We need an end closure for a linear module, 10 a year. Half go on modules that are mirror images of the others.

The aluminium profile is 800 mm long, 58 mm wide (u) and 90 mm high (w); take its centre as datum.

- Profile end: M4 threads at u ±24.5, w ±40.5; 3 mm pins, 8 mm proud, at u −25.5, w ±9, one of them a diamond pin.
- Ball screw at u 0, w −16, in a bearing of 22 mm outside and 7 mm wide that starts 4 mm from the profile. It must slide as the profile warms. A 7 mm sealing cap follows at 12 mm.
- M5 stop bolt at u 14, w 22; M8 x 1 sensor at u 14, w 4.
- Below: two 6 mm pins, 8 mm proud, at u ±16, 10 mm from the profile, one of them a diamond pin.
- Cover on the +u side, M4 at w ±18; cable tray on top, one M4 at u 0; all 10 mm from the profile.

The carriage, 4.5 kg, may hit the stop at 1 m/s.

Serving both mirrored modules with one part saves a second program and jig. It works if the block can be turned end for end, so every hole along the screw goes right through, and the holes in the sides, top and bottom lie in the middle of the thickness.

That thickness is 20 mm: 4 mm to the bearing, 7 mm of bearing, a 1 mm gap and 7 mm of cap make 19. The outline follows the profile, 58 x 90 mm.

The 22 mm bore is H7 and has no shoulder, so the bearing can float. Over 800 mm and 20 K, aluminium outgrows a steel screw by about 0.2 mm. Both mouths are chamfered, since the bearing may enter from either.

I mill it from 6061-T6 bar in two set-ups, then tap and ream the side holes in a jig. The holes for the 6 mm pins are 12 mm deep and end 6 mm below the level of the bore. Stop bolt and sensor screw straight into the block.

The model, in OpenSCAD:

```openscad
// End block. x is -u and z is w; y = 0 is the face on the profile, or the outer face on a mirrored module.

$fn = 96;
eps = 0.01;

BOTH = [-1, 1];
CLEAR_M4 = 4.5;  // ISO 273 medium
LEAD_IN = 0.5;

function pm(v) = [for (s = BOTH) s * v];

// Every point of a pattern; each argument is a list of values.
function grid(xs, ys, zs) = [for (x = xs, y = ys, z = zs) [x, y, z]];

BEARING_608 = [8, 12.5, 22, 7];
MOD_U = 29;
MOD_W = 45;
MOD_BASE = 7;
MOD_PORTS = [pm(24.5), pm(40.5)];
MOD_COVER_SCREWS = pm(18);
MOD_DOWELS = [MOD_BASE / 2 - MOD_U, pm(9)];  // the 3 mm pins in the profile's end
BRIDGE_DOWELS = pm(16);                      // the 6 mm pins below
SCREW_W = -16;
END_BLOCK = 20;
MOD_STOP = [14, 22];
MOD_SENSOR = [14, 4];

// Rotations that turn +z to the way a hole runs
UP = [0, 0, 0];
DOWN = [180, 0, 0];
TO_BACK = [90, 0, 0];    // -y
TO_FRONT = [-90, 0, 0];  // +y

// Cutters that start at the points and run along way.
module holes(d, depth, points, way = DOWN) {
    for (p = points)
        translate(p) rotate(way) translate([0, 0, -eps])
            cylinder(d = d, h = depth + eps);
}

module through_holes(d, points) {
    holes(d, END_BLOCK + eps, points, TO_BACK);
}

// The chamfer at the mouth of a bore.
module lead_in(d, points, way = DOWN) {
    for (p = points)
        translate(p) rotate(way) translate([0, 0, -eps])
            cylinder(r1 = d / 2 + LEAD_IN + eps, r2 = d / 2 - eps, h = LEAD_IN + 2 * eps);
}

// y = 0 meets the profile, and the block runs toward -y.
module module_end(length) {
    difference() {
        translate([-MOD_U, -length, -MOD_W])
            cube([2 * MOD_U, length, 2 * MOD_W]);
        through_holes(CLEAR_M4, grid(MOD_PORTS[0], [0], MOD_PORTS[1]));
        holes(4, 11, [[0, -END_BLOCK / 2, MOD_W]]);
        holes(6, 12, grid(BRIDGE_DOWELS, [-END_BLOCK / 2], [-MOD_W]), UP);
        for (s = BOTH)
            holes(4, 10, grid([s * MOD_U], [-END_BLOCK / 2], MOD_COVER_SCREWS), [0, -90 * s, 0]);
    }
}

difference() {
    module_end(END_BLOCK);
    through_holes(3, grid([-MOD_DOWELS[0]], [0], MOD_DOWELS[1]));
    through_holes(BEARING_608[2], [[0, 0, SCREW_W]]);  // H7: the bearing floats as the module warms
    lead_in(BEARING_608[2], [[0, 0, SCREW_W]], TO_BACK);
    lead_in(BEARING_608[2], [[0, -END_BLOCK, SCREW_W]], TO_FRONT);
    through_holes(5, [[-MOD_STOP[0], 0, MOD_STOP[1]]]);
    through_holes(8, [[-MOD_SENSOR[0], 0, MOD_SENSOR[1]]]);
}
```
